Between a robot's forked bracket and its torch clamp goes a flat link, which lets the torch be set in steps and then stay put. 200 a year.

Datum is the torch's axis at the clamp's mid-height; x runs away from the bracket, z up along the torch.
- Fork: 10.1 mm gap. An 8 mm pivot screw at x -96, z 10. An index pin at x -108.5, z 10, which comes from the +y side, with a 4 mm ground shoulder that enters the link by 5 mm and an M3 thread of 6 mm beyond it. The fork has twelve 4 mm holes for it, 30 degrees apart round the pivot; they pass through both cheeks, so the thread's end may stand 1 mm out of the link. The fork's root is 21 mm from the pivot.
- Clamp: 22 mm high, also with a 10.1 mm gap, whose root is at x -23. M5 screws cross it at x -32 and x -42, z 0, and two 4 mm dowels at x -30, z 7 and x -44, z -7.

Allow for 100 N on the torch's axis in any direction. Spatter and heat.

Both gaps are 10.1 mm, and extruded 10 mm flat bar may be 0.2 mm over. The link is therefore made from 12 mm bar of 6061, faced on both sides to 10 mm, +0/-0.05. The outline is milled and the link is anodised black.

A sideways push of 100 N bends it most at the pivot hole: 100 x 96 / (26 x 10² / 6) = 22 MPa, far below what the alloy bears. The same force along the torch loads the index pin with 100 x 96 / 12.5 = 770 N. Its hole is therefore reamed 5.7 mm deep for the shoulder, and only the last 4.3 mm are threaded M3.

The head's radius is 17 mm. It leaves 2.5 mm of metal outside the index hole and swings 4 mm clear of the fork's root. At the other end the link stops 3 mm short of the clamp's root.

The dowels fix the angle, one in a hole and one in a slot; the M5 screws pass with play and only clamp.

The model, in CadQuery:

```python
"""Torch link."""

import math
import cadquery as cq

CLEAR = {3: 3.4, 4: 4.5, 5: 5.5, 6: 6.6, 8: 9, 10: 11}
CLOSE = 0.02
DOWEL_SLOT = 1                      # between the centres of the slot for the first dowel of a pair
BRACKET_WIDTH = 30
INDEX_CIRCLE = 25
PIVOT_SCREW = (8, 25, 6, 11, 13, 5.5)
INDEX_SCREW = (4, 15, 3, 6, 7, 3)
LINK, LINK_END, LINK_PIVOT, LINK_SCREWS = 10, 17, (-96, 10), (-32, -42)      # from the middle of the torch clamp
LINK_DOWEL, LINK_DOWELS = (4, 24), ((-30, 7), (-44, -7))        # through the clamp's cheeks and the link
TORCH_BODY = 40
CLAMP_HEIGHT = 22


def dowel_slot(body, d, first, second):
    """The second dowel of a pair locates a piece in a hole. The first only clocks it, in a slot that points at the second, so their distance may stray."""
    (x, y), (u, v) = first, second
    angle = math.degrees(math.atan2(v - y, u - x))
    return body.pushPoints([first]).slot2D(DOWEL_SLOT + d + CLOSE, d + CLOSE, angle).cutThruAll()


def link_dowel_holes(body, places):
    """The dowels hold the torch's angle; the screws only clamp."""
    return body.pushPoints(places).circle(LINK_DOWEL[0] / 2).cutThruAll()


def link_holes(body):
    """The index pin comes from behind, through a hole of the bracket, and is screwed into the link."""
    x, z = LINK_PIVOT
    index, fitted = x - INDEX_CIRCLE / 2, INDEX_SCREW[1] - (BRACKET_WIDTH - LINK) / 2 + 0.7
    body = (
        body
        .pushPoints([LINK_PIVOT]).circle(PIVOT_SCREW[0] / 2).cutThruAll()
        .pushPoints([(index, z)]).circle(INDEX_SCREW[2] / 2).cutThruAll()
        .pushPoints([(x, 0) for x in LINK_SCREWS]).circle(CLEAR[5] / 2).cutThruAll()
    )
    body = link_dowel_holes(body, LINK_DOWELS[1:])
    return (
        body.copyWorkplane(cq.Workplane("XZ", origin=(0, LINK / 2, 0)))
        .pushPoints([(index, z)]).circle(INDEX_SCREW[0] / 2).cutBlind(fitted)
    )


def make_torch_link():
    """Drawn in the torch clamp's frame."""
    half, end = CLAMP_HEIGHT / 2, -TORCH_BODY / 2 - 6
    x, z = LINK_PIVOT
    tilt = math.radians(-15)
    arm = (
        cq.Workplane("XZ")
        .pushPoints([(x + 17 * math.cos(tilt), z + 17 * math.sin(tilt))])
        .slot2D(34 + 2 * LINK_END, 2 * LINK_END, -15)
        .extrude(LINK / 2, both=True)
    )
    link = (
        cq.Workplane("XZ")
        .moveTo(end - 36 / 2, 0).rect(36, CLAMP_HEIGHT)
        .extrude(LINK / 2, both=True)
        .union(arm)
        .edges("|Y")
        .filter(lambda e: abs(abs(e.Center().z) - half) < 0.01 and e.Center().x < end - 1)
        .fillet(6)
    )
    link = dowel_slot(link, LINK_DOWEL[0], *LINK_DOWELS)
    return link_holes(link)


result = make_torch_link()
```
